Rain must not pass between a vehicle's removable steel deck and the frame of 30 mm square tube that it is screwed to. The frame measures 838 x 955 mm outside. From its centre, cross tubes lie at 462.5 mm to front and rear and at 77.5 mm to the rear. Nut heads 13 mm across and 1.5 mm high stand on the frame and set the gap: six on each cross tube, 150 mm apart, and five on each side tube, 404 mm from the middle and 155 mm apart. Eight payload bosses of 17.8 mm also pass through, 404 mm to each side and 80 and 390 mm to front and rear. Provide 40 seals a year; hatches open inside the frame.

A single piece leaves no joints to leak, so I cut the whole frame's outline from one sheet of closed-cell EPDM, with two windows of 778 x 510 and 778 x 355 mm. Every bar is then 30 mm wide, like the tube under it. Laser cutting needs no die, which suits 40 a year.

The sheet is 2.2 mm thick. The nut heads stop the deck at 1.5 mm, so the foam is squeezed by about a third and can't be crushed by overtightening. The 28 holes round the heads are 13.5 mm, which keeps foam from being trapped on top of them. At the payload bosses water could run down the side of the steel, so those eight holes are cut at the bosses' own 17.8 mm and fit without a gap.

The model, in CadQuery:

```python
"""Deck gasket. The front is toward -y, and the frame's centre lies at y = -12.5."""

import cadquery as cq

ROOF_HALF = 419
ROOF_FRONT = -490
ROOF_REAR = 465
FRAME_TUBE = 30
BEAM_Y = (ROOF_FRONT + FRAME_TUBE / 2, 65, ROOF_REAR - FRAME_TUBE / 2)
DECK_SCREW_X = range(-375, 376, 150)
DECK_Y, DECK_SIDE_SCREWS = (ROOF_FRONT + ROOF_REAR) / 2, range(-310, 311, 155)
PAYLOAD_Y = (-390, -80, 80, 390)
PAYLOAD_BOSS = 18
GASKET = 2.2
RIVNUT_HEAD = 13
SIDES = {"left": -1, "right": 1}  # as seen from the nose
DECK_RAIL_X = ROOF_HALF - FRAME_TUBE / 2


def block(size, height, at=(0, 0), corner=0):
    """A rectangular feature from the XY plane up to height."""
    body = cq.Workplane("XY").center(*at).rect(*size).extrude(height)
    return body.edges("|Z").fillet(corner) if corner else body


DECK_CROSS_SCREWS = [(x, y) for y in BEAM_Y for x in DECK_SCREW_X]
DECK_EDGE_SCREWS = [(side * DECK_RAIL_X, DECK_Y + y) for side in SIDES.values() for y in DECK_SIDE_SCREWS]
PAYLOAD_AT = [(side * DECK_RAIL_X, DECK_Y + y) for side in SIDES.values() for y in PAYLOAD_Y]

gasket = block((2 * ROOF_HALF, ROOF_REAR - ROOF_FRONT), GASKET, (0, DECK_Y), 3)
for a, b in zip(BEAM_Y, BEAM_Y[1:]):
    gasket = gasket.cut(block((2 * (ROOF_HALF - FRAME_TUBE), b - a - FRAME_TUBE), GASKET, (0, (a + b) / 2), 3))

result = (
    gasket.faces(">Z")
    .workplane(origin=(0, 0, 0))
    .pushPoints(DECK_CROSS_SCREWS + DECK_EDGE_SCREWS)
    .hole(RIVNUT_HEAD + 0.5)
    .faces(">Z")
    .workplane(origin=(0, 0, 0))
    .pushPoints(PAYLOAD_AT)
    .hole(PAYLOAD_BOSS - 0.2)
)
```
